Each side of a rover has a rocking beam, and this part turns the beam's tilt into push and pull on a link. From the pivot axis, the link's M6 screw sits 83 mm straight below when the beam is level. A pivot shaft with a 64 mm flange and a 28 mm pilot, 5 mm long, meets the inner face. The beam's nylon knuckle meets the outer face; four metal noses, 7.02 mm across and 5 mm long, stand out of it at 20 mm fore and aft and 19 mm up and down from the axis. M5 screws pass through them. The middle of the link runs 6 mm outside the outer face. The beam swings 25° each way, and at the end of travel the link carries 1.95 kN. Stones and rain strike it. Two are needed a year.

All the interfaces lie in one plane, so a flat plate does the job: 6061-T6, laser cut, reamed, tapped and powder coated. The holes and the clamped faces are masked, as a coat of 0.06 to 0.1 mm would spoil the press fit and settle under the screws. At 6 mm it is thicker than the 5 mm noses and pilot, so neither bottoms on the part behind.

The four 7 mm holes are reamed for a light press on the noses, which locate the plate and carry its torque. The centre hole is 28.2 mm, loose on the pilot, so that it does not fight them.

A 70 mm disc backs the shaft's flange. Below it the plate tapers to a 22 mm eye, with a 10 mm radius in the inside corner on each edge where taper and disc meet. Bending peaks where the taper reaches these radii, 49 mm from the link, on a section 35 × 6 mm. With the pull along the plate, which acts 9 mm off mid-plate, that is about 110 MPa. The same offset adds a twist, about 63 MPa of shear above the eye. The radii are there because a sharp corner would sit just where bending peaks, and push and pull could start a crack in it. The link's screw threads straight into the eye.

The part in build123d (millimetres):

```python
"""Rocker lever."""

from functools import cache
from build123d import *

def grid(x, y, z, centre=(0, 0)):
    """The corners of a rectangle, x and y from its centre."""
    return [(centre[0] + i * x, centre[1] + j * y, z) for i in (1, -1) if x or i > 0 for j in (1, -1) if y or j > 0]


LEVER_L = 83
LEVER_T = 6
PIVOT_FLANGE_D = 64
PIVOT_PILOT = 28
KNUCKLE_BOLTS = grid(20, 19, 0)
SLEEVE_NOSE = (7, 5)
LINK_EYE = 22
LEVER_ROOT = 10  # radius where the taper meets the disc


def holes(points, d):
    """Round holes in the open sketch."""
    with Locations(*[p[:2] for p in points]):
        Circle(d / 2, mode=Mode.SUBTRACT)


@cache
def make_rocker_lever():
    with BuildPart() as lever:
        with BuildSketch() as outline:
            Circle(PIVOT_FLANGE_D / 2 + 3)
            with Locations((0, -LEVER_L)):
                Circle(LINK_EYE / 2)
            Polygon((-22, 0), (-LINK_EYE / 2, -LEVER_L), (LINK_EYE / 2, -LEVER_L), (22, 0), align=None)
            fillet(outline.vertices().filter_by(lambda v: 1 - LEVER_L < v.Y < -1), LEVER_ROOT)  # bending peaks here
            holes([(0, 0)], PIVOT_PILOT + 0.2)
            holes(KNUCKLE_BOLTS, SLEEVE_NOSE[0])
            holes([(0, -LEVER_L)], 6)
        extrude(amount=LEVER_T)
    return lever.part


result = make_rocker_lever()
```
